- Closes the top of a flying toy's spinning core and carries its upper bearing.
- Datum: ball centre, z up; charge socket toward −X.
- Housing: bore radius 11.15 mm, outside 12.05 mm, rim at z = 37.2.
- Board: top at z = 36. Two 1.2 x 5 screws at 8.8 mm radius, 130° and 310°, heads seated at z = 36.8. Four ribs in the housing carry its edge, at 0°, 68°, 180° and 248°.
- On the board: two lead sockets, on +Y and −Y, from 2.75 mm off the axis outward, top z = 37.55; the light leads' socket at 40°, top z = 37.75.
- Bronze bush, 4 x 2 mm, z = 39.7 to 41.7. It must stand proud, because a washer runs on it.
- Spine tube, 2.99 mm, ends at z = 38.6 and needs centring.
- Charge socket: flare 3 x 8 mm at x = −6.8, top z = 41.
- Button at x = 6.5: stem 2.4 mm, flange 3.8 mm with its top at z = 38.6; must stay captive.
- Charge lamp at (−4.9, −6.6). Light leads leave at 40°.
- A fall on the pole may press the bush down with some 265 N.
- 200,000 a year.

The hard case is the fall: 265 N arrives on a 4 mm bush in the middle of a thin lid. So the bush's boss doesn't hang on the 0.9 mm roof alone. Two ribs cross under it, one from screw post to screw post, one from ledge to ledge, and carry the load to the board's edge. Some local yielding is still likely and needs a drop test.

The bush is pressed into a 3.96 mm seat and stands 0.1 mm proud. Below it the boss narrows to a nose with a 3.04 mm bore, which centres the tube. The tube ends 1.1 mm short of the bush, so a cap that sinks in a landing doesn't push its bush out.

ABS is moulded between two plates that part at the rim, with every hole along the axis. The socket's window is 3.4 x 8.4 mm. A raised guide holds the button's stem with 0.25 mm play, and its lower end stops the flange. A notch in the edge lets the light leads out.

The model, in FreeCAD:

```python
"""Pod cap."""

import math
import FreeCAD as App
import Part
from FreeCAD import Vector

wall = 0.9  # roof, cross ribs and button guide
draft = 1
least_draft = 0.8
slip_play = 0.04  # a pilot that slides on the spine tube
boss_z = 42
clear_d = 1.4
counterbore_d = 2.8
bush_d = 4
bush_h = 2
bush_tight = 0.04
washer_t = 0.3
upper_bush_z = boss_z - washer_t - bush_h
rim_z = 37.2
head_r, head_bore_r = 12.05, 11.15
pod_screw_r = 8.8
ledge_r, ledge_t, ledge_angles = 10, 1, (0, 68, 180, 248)
lead_notch_w, lead_notch_h = 4, 2
head_turn = -40  # board and cap are turned so far on the housing, so the light leads leave the cap at 40°
board_t = 0.8
board_z = 35.2
board_top = board_z + board_t
socket_x = -6.8
socket_flare = (8, 3, 0.6)
switch_x = 6.5
switch_size = (3, 2.5, 1.2)
plunger_h = 0.4
lamp_at = (-4.9, -6.6)
cap_top, cap_corner = 41, 3
cap_boss_d, cap_boss_z, cap_post_d = 6, 37.9, 4.6
cap_nose_d, cap_nose_z, cap_nose_angle = 4.4, 37.2, 30  # the boss reaches down between the sockets to the tube's end
cap_rib_angles = (90 - head_turn, ledge_angles[1])  # ribs across the cap carry the bush's boss when the ball lands on its upper pole
cap_screw_z = board_top + 0.8
button_d = 2.4
button_flange = (3.8, 1)
button_z = board_top + switch_size[2] + plunger_h  # it lies on the switch, whose spring brings it back
button_play, button_float, button_guide_top = 0.25, 0.2, 42.4
lamp_hole_d, window_play = 1.2, 0.2
tube_d = 3
Z = Vector(0, 0, 1)


def lean(height, angle=least_draft):
    """How far a drafted wall of that height leans."""
    return height * math.tan(math.radians(angle))


def turned(*points):
    """A body of revolution about Z, from the corners (radius, height) of its section."""
    corners = [Vector(r, 0, z) for r, z in points]
    return Part.Face(Part.makePolygon(corners + corners[:1])).revolve(Vector(), Z, 360)


def pin(d, z0, z1, taper=0.0, mouth=0.0):
    """A round pin or hole from z0 to z1. It widens by the angle taper, and has a lead-in at z0."""
    way = math.copysign(1, z1 - z0)
    start = [(d / 2 + mouth, z0), (d / 2, z0 + way * mouth)] if mouth else [(d / 2, z0)]
    return turned((0, z0), *start, (d / 2 + lean(abs(z1 - z0), taper), z1), (0, z1))


def round_top_edge(body, z, radius):
    """Fillet the circular edge at height z."""
    edges = [e for e in body.Edges if isinstance(e.Curve, Part.Circle) and abs(e.CenterOfMass.z - z) < 1e-6]
    return body.makeFillet(radius, edges)


def rib(x0, x1, width, z0, z1, taper):
    """A straight rib along X that widens upwards on all sides."""
    wires = []
    for z, grow in ((z0, 0), (z1, lean(z1 - z0, taper))):
        a, b, w = x0 - grow, x1 + grow, width / 2 + grow
        wires.append(Part.makePolygon([Vector(a, -w, z), Vector(b, -w, z), Vector(b, w, z), Vector(a, w, z), Vector(a, -w, z)]))
    return Part.makeLoft(wires, True, True)


def post(length, width, z0, z1, taper):
    """A post of slot section, from the origin along X, that widens upwards."""
    wires = []
    for z, r in ((z0, width / 2), (z1, width / 2 + lean(z1 - z0, taper))):
        a, b = Vector(0, -r, z), Vector(length, -r, z)
        c, d = Vector(length, r, z), Vector(0, r, z)
        wires.append(Part.Wire([
            Part.LineSegment(a, b).toShape(),
            Part.Arc(b, Vector(length + r, 0, z), c).toShape(),
            Part.LineSegment(c, d).toShape(),
            Part.Arc(d, Vector(-r, 0, z), a).toShape(),
        ]))
    return Part.makeLoft(wires, True, True)


def ledges():
    """Four ribs in the head and four in the cap hold the board's edge between them."""
    ledge = rib(ledge_r, ledge_r + 2, ledge_t, board_top, cap_top, draft)
    return [ledge.rotated(Vector(), Z, angle) for angle in ledge_angles]


def pod_screws(turn=0.0):
    """The cap's screws: on Y in the pod, and turned by -head_turn on board and cap."""
    places = []
    for angle in (90, 270):
        rotation = App.Rotation(Z, turn + angle)
        places.append(App.Placement(rotation.multVec(Vector(pod_screw_r, 0, 0)), rotation))
    return places


def make_pod_cap():
    ceiling, bush_top, guide_d = cap_top - wall, upper_bush_z + bush_h, button_d + button_play + 2 * wall + 0.1
    button_hole_z = button_z + button_flange[1] + button_float
    at_switch = Vector(switch_x, 0, 0)
    screws = pod_screws(turn=-head_turn)

    room = turned((0, board_top), (head_bore_r, board_top), (head_bore_r - lean(ceiling - board_top), ceiling), (0, ceiling))
    room = round_top_edge(room, ceiling, cap_corner - wall)
    room = room.cut(pin(cap_boss_d, cap_boss_z, ceiling, draft))
    room = room.cut(pin(cap_nose_d, cap_nose_z, cap_boss_z, cap_nose_angle))
    # screw posts and four ribs, which also centre the cap in the head
    screw_post = post(4, cap_post_d, board_top, cap_top, least_draft)
    for place in screws:
        room = room.cut(screw_post.transformed(place.toMatrix()))
    for ledge in ledges():
        room = room.cut(ledge)
    cross_rib = rib(-head_r, head_r, wall, cap_boss_z, cap_top, draft)
    for angle in cap_rib_angles:  # one from post to post, one from ledge to ledge
        room = room.cut(cross_rib.rotated(Vector(), Z, angle))
    room = room.cut(pin(guide_d, button_hole_z, ceiling, draft).translated(at_switch))

    cap = turned((0, board_top), (head_bore_r - 0.22, board_top), (head_bore_r - 0.08, board_top + 0.2), (head_bore_r - 0.08, rim_z), (head_r, rim_z), (head_r - lean(cap_top - rim_z, draft), cap_top), (0, cap_top))
    cap = round_top_edge(cap, cap_top, cap_corner)
    cap = cap.fuse(pin(cap_boss_d + 0.2, cap_top, bush_top - 0.1, -15))
    cap = cap.fuse(pin(guide_d, cap_top, button_guide_top, -3).translated(at_switch)).removeSplitter()
    cap = cap.cut(room)
    cap = cap.cut(pin(bush_d - bush_tight, bush_top - 0.1, upper_bush_z, mouth=0.2))
    cap = cap.cut(pin(tube_d + slip_play, cap_nose_z, upper_bush_z, mouth=0.3))
    cap = cap.cut(pin(button_d + button_play, button_hole_z, button_guide_top, mouth=0.2).translated(at_switch))
    for place in screws:
        cap = cap.cut(pin(counterbore_d, cap_screw_z, cap_top, draft).translated(place.Base))
        cap = cap.cut(pin(clear_d, board_top, cap_screw_z).translated(place.Base))

    window_x, window_y = socket_flare[1] + 2 * window_play, socket_flare[0] + 2 * window_play
    window = Part.makeBox(window_x, window_y, 2, Vector(socket_x - window_x / 2, -window_y / 2, cap_top - 2))
    window = window.makeFillet(2 * window_play, [e for e in window.Edges if e.BoundBox.ZLength > 1])
    cap = cap.cut(window)
    cap = cap.cut(Part.makeCylinder(lamp_hole_d / 2, 2, Vector(*lamp_at, cap_top - 2)))

    notch = Part.makeBox(4, lead_notch_w, lead_notch_h, Vector(head_r - 2, -lead_notch_w / 2, board_top))
    cap = cap.cut(notch.rotated(Vector(), Z, -head_turn))
    return cap.removeSplitter()


result = make_pod_cap()
Part.show(result)
```
